We need the piece that carries the two swinging jaws on top of a small gripper's body. Datum: centre of the body's top face, Z up.

The body offers a tongue 11.8 mm thick with shoulders at z=-6, and a round pilot 10.45 x 1.5 mm high. Four 2 x 5 mm pins, pressed into the tongue at x=±9, z=-3, hold this piece down. Two 2 x 16 mm pivot pins lie along Y at x=±7, z=5.8. The jaws are 3 mm thick, with a 5.4 mm heel radius and an inner edge 0.4 mm inside the pivot. They swing from 15° out to 1.8° past parallel. Between them an 8 mm rod head rises to z=10.2.

One jaw may bring 71 N to its pivot, or 24 N sideways 16.5 mm above it. Fingers start at z=16; width is limited to 28 mm, thickness to 18. Indoors, dry. Yearly need: 3,000.

The jaws need support on both sides and a free path outward, so the piece is two thick walls with a 3.08 mm slot between them. A bridge 12 mm wide and 3.2 mm high is all that joins the walls. Its underside, at z=11.3, clears the rod head by 1.1 mm, and its sides clear the jaws at the end of their swing.

It is milled from 6061 bar and anodised. A 10.5 mm pocket takes both pilot and rod head. The skirts stand 11.92 mm apart on the 11.8 mm tongue and end 0.1 mm above the shoulders, so the piece seats on the top face only.

The skirt holes are 2.1 mm and sit 0.05 mm high: the pins bear on the bottom of the holes and hold the piece down, while pitch errors are taken up sideways.

Each pivot pin slips through 2.02 mm in the back wall and presses into 1.98 mm in the front one, so pressing does not close the slot.

The part in build123d (millimetres):

```python
"""Cap. Origin at the centre of the body's base, Z up: the brief's z=0 is BODY_H, 38.2, here."""

from build123d import *

PIN_D = 2
PIN_SEAT, PIN_SLIP = 1.98, 2.02
LEAD_IN = 0.3  # where pieces enter one another
WIDTH = 25
THICK = 16
SEAM_Z = 32.2
TONGUE_H = 6
TONGUE_W = 11.8
BODY_H = SEAM_Z + TONGUE_H
TOP_Z, SHOULDER_R, CAP_EDGE = 52.7, 4, 0.3
SEAM_GAP = 0.1  # the cap sits on top of the tongue, clear of the shoulders
SKIRT_PLAY = 0.12
BRIDGE_W, JAW_SLOT_W = 12, 3.08
BRIDGE_Z, POCKET_D = 49.5, 10.5  # underside of the bridge, and room for the rod's head and the pilot
PIVOT_X, PIVOT_Z = 7, 44
CAP_PIN_X = 9
CAP_PIN_Z = 35.2
SKIRT_HOLE_D = 2.1  # takes up errors of pitch; set high, so that the pin bears on its bottom and holds the cap on its seat
PIN_MOUTH = 2.5
PIVOTS = [(-PIVOT_X, PIVOT_Z), (PIVOT_X, PIVOT_Z)]
CAP_PINS = [(-CAP_PIN_X, CAP_PIN_Z), (CAP_PIN_X, CAP_PIN_Z)]
SKIRT_HOLES = [(x, z + (SKIRT_HOLE_D - PIN_D) / 2) for x, z in CAP_PINS]
FRONT_MOUTHS = PIVOTS[1:] + SKIRT_HOLES  # the left pivot hole is plain on the front
DIMPLE_X, DIMPLE_D = 5, 0.5  # on the back only
FROM_BELOW = (Align.CENTER, Align.CENTER, Align.MIN)
FROM_ABOVE = (Align.CENTER, Align.CENTER, Align.MAX)


def front(x, z):
    return Plane((x, -THICK / 2, z), z_dir=(0, -1, 0))


def back(x, z):
    return Plane((x, THICK / 2, z), z_dir=(0, 1, 0))


def countersunk(d):
    """A 90 degree mouth, at the current locations."""
    Cone(0, d / 2, d / 2, align=FROM_ABOVE, mode=Mode.SUBTRACT)


skirt_z = SEAM_Z + SEAM_GAP
with BuildPart() as cap:
    with BuildSketch(Plane.XZ) as outline:
        with Locations((0, skirt_z)):
            Rectangle(WIDTH, TOP_Z - skirt_z, align=(Align.CENTER, Align.MIN))
        fillet(outline.vertices().group_by(Axis.Y)[-1], SHOULDER_R)
    extrude(amount=THICK / 2, both=True)
    chamfer([e for f in cap.faces().filter_by(Axis.Y) for e in f.edges() if e.center().Z > BODY_H], CAP_EDGE)
    # Channel between the skirts
    with Locations((0, 0, skirt_z)):
        Box(WIDTH, TONGUE_W + SKIRT_PLAY, BODY_H - skirt_z, align=FROM_BELOW, mode=Mode.SUBTRACT)
    # Jaw slot, all round the bridge
    with BuildSketch(Plane.XZ):
        with Locations((0, BODY_H)):
            Rectangle(WIDTH, TOP_Z - BODY_H, align=(Align.CENTER, Align.MIN))
        with Locations((0, BRIDGE_Z)):
            Rectangle(BRIDGE_W, TOP_Z - BRIDGE_Z, align=(Align.CENTER, Align.MIN), mode=Mode.SUBTRACT)
    extrude(amount=JAW_SLOT_W / 2, both=True, mode=Mode.SUBTRACT)
    # Pocket for the rod's head and the body's pilot
    with Locations(Plane((0, 0, BODY_H), z_dir=(0, 0, -1))):
        Cylinder(POCKET_D / 2, BRIDGE_Z - BODY_H, align=FROM_ABOVE, mode=Mode.SUBTRACT)
        countersunk(POCKET_D + 2 * LEAD_IN)
    # Pivot holes: a slip fit in the back wall, a press fit in the front one
    with Locations(*[back(x, z) for x, z in PIVOTS]):
        Hole(PIN_SEAT / 2, THICK)
        Hole(PIN_SLIP / 2, THICK / 2)
    # Holes for the cap pins, through both skirts
    with Locations(*[back(x, z) for x, z in SKIRT_HOLES]):
        Hole(SKIRT_HOLE_D / 2, THICK)
    with Locations(*[front(x, z) for x, z in FRONT_MOUTHS], *[back(x, z) for x, z in PIVOTS + SKIRT_HOLES]):
        countersunk(PIN_MOUTH)
    with Locations(back(DIMPLE_X, PIVOT_Z)):
        countersunk(DIMPLE_D)

result = cap.part
```
